The removable bin of a robot vacuum collects dust, is sucked empty at a dock, and closes the water tank beneath it.

- Datum: floor under the robot's centre; x left, y rearward, z up (mm).
- Plan, shared with the tank: x ±72, front y 44, rear arc of radius 162.3. The ABS tank ends at z 35.6 and must be sealed for good. A lid lies on top at z 62.4. Four clips hold it, with barbs 8.5 below that: two outside the front wall at x ±48, and one inside each side wall at y 137. A thumb frees the lid's latch by a tab at x 52, y 148.4 to 151, and the bin is drawn out rearward.
- Dirty air enters in front: 52 × 17 at x 0, z 50.5.
- Clean air leaves at x 72: 36 × 16 at y 69, z 51.
- Filter between them: 81 × 20 × 22, standing at x 40 to 62.
- The dock's mouth, 41 × 20 inside, meets the rear at x 0, z 47.3. A silicone flap, 39 wide and 2.5 thick, must shut the way out and swing rearward.
- Water is filled from above at (-58, 127).
- Suction 6 kPa; at least 200 ml of dust.
- 100,000 a year.

The tank is ABS and the joint is permanent, so the bin is ABS too and the two are welded. A rib under its floor locates it inside the tank's walls. Between two flat faces ultrasound would have no edge to melt first, and the seam might leak. So a pointed ridge, 0.5 mm high and 1 mm wide at its root, runs all round the bin's underside, over the middle of the tank's 1.8 mm wall. Its section, (1 + 0.1) / 2 × 0.5 = 0.275 mm², is enough for a film 0.15 mm thick across that wall. The two are welded upside down, with the horn on the tank; tongues of the nest back the sills of the bin's openings, where no full wall carries the force.

It is an injection-moulded open box with 1.8 mm walls. One side slide in each of the four walls forms the openings. Under 6 kPa the floor, up to 104 mm from front to back, sees about 0.5 × 0.006 × 104² / 1.8² = 10 MPa.

The rear walls run together toward the port, so that the dock's air sweeps dust toward it. The port is 36 × 13 mm and lies in a wall about 10 mm inside the rear face. The tunnel behind it gives the flap room to swing. Two 2.6 mm holes above the port hold the flap's studs.

Upright ribs guide the filter. The dirty side keeps about 10,100 mm² × 25 mm, or 250 ml. A 15.6 mm post outside the dust room carries the filler hole down to the tank.

CAD program (CadQuery, mm):

```python
"""Dust bin."""

import math
import cadquery as cq

SIDES = (1, -1)  # left, right
THIN = 1.8
DRAFT = 0.6
THIN_ROOT = THIN / 2
SHUT = 3  # the lean of an edge along which the mould's halves shut on each other
R_BODY = 162.5
THROAT = (52, 17)
Z_THROAT = 50.5
BIN_HALF = 72
Y_BIN = 44
Z_BIN = 35.6
Z_BIN_LID = 62.4
PORT = (36, 13)
Y_PORT = 152
Z_SILL = 40
FLAP_LAP = 1.5
FLAP_STUDS = [(s * 12, 58) for s in SIDES]
FILLER, X_LATCH, Y_LATCH, NOTCH, Z_NOTCH = (-58, 127), 52, 134, 22, 45
Y_ROOM = 130
FUNNEL = ((36, 20), 104)
Z_SPIGOT = 60
FILTER_X = (40, 62)
LID_CLIP = (8.5, 7, 1.2, 0.7)
LID_CLIP_X = 48
LID_CLIP_Y = 137
FAN = (104.5, 69)
Z_DUCT = (42, 62)
OUTLET = (36, 16)


def prism(sketch, z0, z1, draft=DRAFT):
    """The sketch, true to size at z0, drawn to z1 and narrowing by the draft on its way."""
    return cq.Workplane(origin=(0, 0, z0)).placeSketch(sketch).extrude(z1 - z0, taper=draft)


def bin_outline(inset=0):
    x, front, r = BIN_HALF - inset, Y_BIN + inset, R_BODY - 0.2 - inset
    back = math.sqrt(r**2 - x**2)
    return (
        cq.Sketch()
        .segment((-x, front), (x, front))
        .segment((x, back))
        .arc((x, back), (0, r), (-x, back))
        .close()
        .assemble()
        .vertices()
        .fillet(max(3.5 - inset, 0.5))
        .reset()
    )


def bin_taper(z):
    """How far the walls of bin and tank have drawn in at this height."""
    return (Z_BIN_LID - z) * math.tan(math.radians(DRAFT))


floor, tunnel = Z_BIN + THIN, PORT[0] / 2 + FLAP_LAP + 0.8 + THIN
body = prism(bin_outline(), Z_BIN_LID, Z_BIN)

# The dust room. Its rear walls run together toward the emptying port.
# The latch, the finger grip and the filler lie outside it.
(x_funnel, x_port), y_funnel = FUNNEL
x, front, back = BIN_HALF - THIN, Y_BIN + THIN, Y_PORT - THIN
x_in = x_port + 2.5 * (x_funnel - x_port)  # the funnel's right wall, run on into the main room
y_in = back - 2.5 * (back - Y_ROOM)
funnel = (
    cq.Workplane()
    .polyline([(-x, front), (x_in, front), (x_in, y_in), (x_port, back), (-x_port, back), (-x, y_funnel)])
    .close()
)
funnel_room = cq.Sketch().face(funnel.val()).vertices().filter(lambda v: v.X < x_funnel).fillet(4).reset()
main_room = (
    cq.Sketch()
    .push([(x / 2, (front + Y_ROOM) / 2)])
    .rect(x, Y_ROOM - front)
    .reset()
    .vertices(">X")
    .fillet(4)
    .reset()
)
dust_room = (
    prism(funnel_room, Z_BIN_LID, floor)
    .union(prism(main_room, Z_BIN_LID, floor))
    .faces("<Z")
    .edges()
    .fillet(THIN_ROOT)
)
body = body.cut(dust_room)

# The rooms in the rear corners, a wall away from the dust room and the tunnel
dust_walls = (
    cq.Workplane()
    .polyline(
        [(-x, front), (x, front), (x, Y_ROOM), (x_funnel, Y_ROOM), (x_port, back), (-x_port, back), (-x, y_funnel)]
    )
    .close()
    .offset2D(THIN, "intersection")
)
corner_rooms = (
    bin_outline(THIN)
    .face(dust_walls.val(), mode="s")
    .push([(0, 100)])
    .rect(2 * (tunnel + 1), 200, mode="s")
    .reset()
    .push([(-40, FUNNEL[1] + 5 - 40)])
    .rect(80, 80, mode="s")
    .reset()
    .vertices()
    .filter(lambda v: v.Y < Y_LATCH or abs(v.X) < X_LATCH)
    .fillet(1.5)
    .reset()
)
body = body.cut(prism(corner_rooms, Z_BIN_LID, floor).faces("<Z").edges().fillet(THIN_ROOT))

# A thumb reaches the latch through one notch; a finger hooks behind the sill of the other, and draws the bin out.
finger_notches = (
    cq.Workplane(origin=(0, 0, Z_BIN_LID + 1))
    .pushPoints([(s * X_LATCH, 171) for s in SIDES])
    .rect(NOTCH, 58)
    .extrude(Z_NOTCH - Z_BIN_LID - 1, taper=SHUT)
)
body = body.cut(finger_notches)

# stops the latch's tab before its tongue is overbent
latch_stop = (
    cq.Workplane(origin=(X_LATCH, (Y_ROOM + 1 + 146.7) / 2, floor - 1))
    .rect(1.8, 146.7 - Y_ROOM - 1)
    .extrude(Z_BIN_LID - 3 - (floor - 1), taper=DRAFT)
)
body = body.union(latch_stop)

# lugs for the lid's clips
lugs = (
    cq.Workplane(origin=(0, 0, Z_BIN_LID))
    .pushPoints([(side * LID_CLIP_X, Y_BIN) for side in SIDES])
    .rect(9, 1.6)
    .extrude(0.6 - LID_CLIP[0], taper=DRAFT)
)
body = body.union(lugs)

# locates it on the tank for welding
locator = prism(bin_outline(bin_taper(Z_BIN) + THIN + 0.1), floor - 1, Z_BIN - 1.5, 0).cut(
    prism(bin_outline(THIN + 1.6), floor - 1, Z_BIN - 1.5, 0)
)
body = body.union(locator)

seam = bin_taper(Z_BIN) + THIN / 2  # the middle of the tank's wall
# the ridge that ultrasound melts first
ridge = prism(bin_outline(seam - 0.5), Z_BIN, Z_BIN - 0.5, 42).cut(
    prism(bin_outline(seam + 0.05), Z_BIN - 0.5, Z_BIN, 42)
)
body = body.union(ridge)

# the filter's slot
slot_ribs = (
    cq.Workplane(origin=(0, 0, floor - 1))
    .pushPoints(
        [
            (x_rib, y_rib)
            for x_rib in (FILTER_X[0] - 1, FILTER_X[1] + 1)
            for y_rib in (Y_BIN + 1 + 2.15, Y_ROOM - 3.5 + 2.15)
        ]
    )
    .rect(1.8, 4.3)
    .extrude(Z_SPIGOT - 0.5 - (floor - 1), taper=DRAFT)
)
body = body.union(slot_ribs)

# the filler
lean = math.tan(math.radians(DRAFT))
high = Z_BIN_LID - (floor - 1)
body = body.union(
    cq.Workplane(obj=cq.Solid.makeCone(15.6 / 2 + high * lean, 15.6 / 2, high, cq.Vector(*FILLER, floor - 1)))
)
high = Z_BIN_LID - (Z_BIN - 1)
body = body.cut(
    cq.Workplane(obj=cq.Solid.makeCone(12 / 2, 12 / 2 + high * lean, high, cq.Vector(*FILLER, Z_BIN - 1)))
)

# the inlet
inlet = cq.Workplane().box(THROAT[0], 28, THROAT[1]).edges("|Y").fillet(3).translate((0, Y_BIN - 11, Z_THROAT))

# the emptying port, with the tunnel that its flap swings in
port = (
    cq.Workplane("XZ", origin=(0, Y_PORT + 1, Z_SILL + PORT[1] / 2))
    .rect(*PORT)
    .extrude(4)
    .edges("|Y")
    .fillet(2)
)
studs = cq.Workplane("XZ", origin=(0, Y_PORT + 1, 0)).pushPoints(FLAP_STUDS).circle(2.6 / 2).extrude(4)
z_low, z_high = Z_SILL - FLAP_LAP - 0.4, Z_BIN_LID - THIN
flap_tunnel = (
    cq.Workplane("XZ", origin=(0, Y_PORT + 20, (z_low + z_high) / 2))
    .placeSketch(cq.Sketch().rect(2 * (tunnel - THIN), z_high - z_low).vertices().fillet(2).reset())
    .extrude(20, taper=DRAFT)
)

# the filter's outlet and the clips' windows
outlet = (
    cq.Workplane("YZ", origin=(BIN_HALF - 3, FAN[1], sum(Z_DUCT) / 2 - 1))
    .rect(*OUTLET)
    .extrude(28)
    .edges("|X")
    .fillet(2)
)
catch = Z_BIN_LID - LID_CLIP[0] + 0.6
windows = (
    cq.Workplane(origin=(0, 0, catch - 3.5 / 2))
    .pushPoints([(s * (BIN_HALF + 11), LID_CLIP_Y) for s in SIDES])
    .box(28, 8, 3.5)
)

result = body.cut(inlet).cut(port).cut(studs).cut(flap_tunnel).cut(outlet).cut(windows)
```
